An inverter heat sink's body, 2,000 a year, must pass module heat to 500 m³/h of air at 0.03 K/W or less, through channels at least 5 mm wide, and bear 40 N sideways on its air side. In mm from the module face's centre (x across, y along flow, z inward), threads repeat at x offsets −170, 0, 170: M5 on 50 × 110 about (38, −7), M5 80 apart in y about (−67, ±75) and (−27, ±75), M3 25 apart in x about (−47, 0), M6 at (38, 108); single M6 lie at y −110, x −174, −89, −4, 81, and M5 at x ±266, y −140, −98, 120 and at (0, −140). M5 and M6 screws reach 10 mm and let no air past; side plates 5 × 88 × 300 mm, outer faces at x ±275, end at a panel at z 100.

Heat should cross no joint, so I skive the fins out of a 6063 bar and age it to T6 afterwards. The push sets their thickness: at an end corner the root stress is about 6F/t², which is 107 MPa at 1.5 mm but 240 MPa at 1 mm, over the 170 MPa yield. At 7.3 mm pitch the gaps are 5.8 mm, and 72 fins fit between the side plates. Fins 84 mm high stop 1 mm short of the panel. With the channel floors they give about 3.8 m², or some 0.021 K/W by calculation.

The base is 15 mm thick because the M5 and M6 holes are 13.1 mm deep: 11.5 mm of thread for the 10 mm screws, plus room for the tap. That leaves 1.9 mm of metal against the air. The side plates are 88 mm high and must end at z = 100, so each end has a rebate 5 mm wide and 3 mm deep, with its ledge at z = 12.

CAD program (CadQuery, mm):

```python
"""Finned base."""

import cadquery as cq

WIDTH = 550  # across the fins
LENGTH = 300  # along the air flow
HEIGHT = 100
BASE_T = 15
EDGE_BREAK = 0.3  # round the module face
FIN_COUNT = 72
FIN_T = 1.5  # its rounded tip and the bend at its root are drawn square
FIN_PITCH = 7.3
TIP_RELIEF = 1  # a bench or duct panel bears on the walls and clears the fins
FIN_H = HEIGHT - TIP_RELIEF - BASE_T
WALL_T = 5
WALL_X = (WIDTH - WALL_T) / 2
REBATE = 3
SEAM_Z = BASE_T - REBATE
PHASE_PITCH = 170
PHASES = (-PHASE_PITCH, 0, PHASE_PITCH)
IGBT_X, IGBT_Y = 38, -7
IGBT_SPAN_X, IGBT_SPAN_Y = 50, 110  # the standard 122 x 62 module, 17 high, on M5
THYRISTOR_X, THYRISTOR_Y = IGBT_X - PHASE_PITCH / 2, 75
THYRISTOR_PITCH = 40
THYRISTOR_SPAN = 80  # the standard 93 x 20 module, on M5; the posts leave no room for the 34 wide one
SWITCH_SPAN = 25
POST_X, POST_FRONT_Y, POST_BACK_Y = -174, -110, 108  # for insulators to 20 across flats, 12 or more from a module
FRONT_POSTS = 4  # with the three at the back they carry one laminated busbar over all phases
RIM_X, RIM_Y = 266, (-140, -98, 120)  # chassis brackets and earth lug
THREAD_PITCH = {3: 0.5, 5: 0.8, 6: 1}  # ISO metric coarse M3, M5 and M6
THREAD_DEPTH = {3: 6, 5: 11.5, 6: 11.5}  # all M5 and M6 take a screw that reaches 10, at 6 N m
DRILL_PAST = 1.6  # flat-bottomed, so that the holes stay blind under the channels
MOUTH_CHAMFER = 0.2
TAP_DRILL = {d: d - pitch for d, pitch in THREAD_PITCH.items()}
IGBT_SEATS = [(IGBT_X + p, IGBT_Y) for p in PHASES]
THYRISTOR_SEATS = [(THYRISTOR_X + p + i * THYRISTOR_PITCH / 2, j * THYRISTOR_Y)
                   for j in (-1, 1) for p in PHASES for i in (-1, 1)]
IGBT_HOLES = [(x + i * IGBT_SPAN_X / 2, y + j * IGBT_SPAN_Y / 2)
              for x, y in IGBT_SEATS for i in (-1, 1) for j in (-1, 1)]
THYRISTOR_HOLES = [(x, y + j * THYRISTOR_SPAN / 2) for x, y in THYRISTOR_SEATS for j in (-1, 1)]
SWITCH_HOLES = [(THYRISTOR_X + p + i * SWITCH_SPAN / 2, 0) for p in PHASES for i in (-1, 1)]
POST_HOLES = ([(POST_X + i * PHASE_PITCH / 2, POST_FRONT_Y) for i in range(FRONT_POSTS)]
              + [(x, POST_BACK_Y) for x, _ in IGBT_SEATS])
RIM_HOLES = [(i * RIM_X, y) for i in (-1, 1) for y in RIM_Y] + [(0, RIM_Y[0])]
HOLES = {3: SWITCH_HOLES, 5: IGBT_HOLES + THYRISTOR_HOLES + RIM_HOLES, 6: POST_HOLES}

base = (
    cq.Workplane("XY")
    .box(WIDTH, LENGTH, BASE_T, centered=(True, True, False))
    .faces("<Z").edges().chamfer(EDGE_BREAK)
    .copyWorkplane(cq.Workplane("XY", origin=(0, 0, SEAM_Z)))
    .pushPoints([(-WALL_X, 0), (WALL_X, 0)])
    .rect(WALL_T, LENGTH)
    .cutBlind(REBATE)
    .copyWorkplane(cq.Workplane("XY", origin=(0, 0, BASE_T)))
    .rarray(FIN_PITCH, 1, FIN_COUNT, 1)
    .rect(FIN_T, LENGTH)
    .extrude(FIN_H)
)

# the module face, seen from below: its y axis runs along -Y
module_face = cq.Workplane(cq.Plane(origin=(0, 0, 0), xDir=(1, 0, 0), normal=(0, 0, -1)))
for d, places in HOLES.items():
    points = [(x, -y) for x, y in places]
    base = (
        base.copyWorkplane(module_face)
        .pushPoints(points)
        .hole(TAP_DRILL[d], THREAD_DEPTH[d] + DRILL_PAST)
        .pushPoints(points)
        .cskHole(d, d + 2 * MOUTH_CHAMFER, 90, THREAD_DEPTH[d])
    )

result = base
```
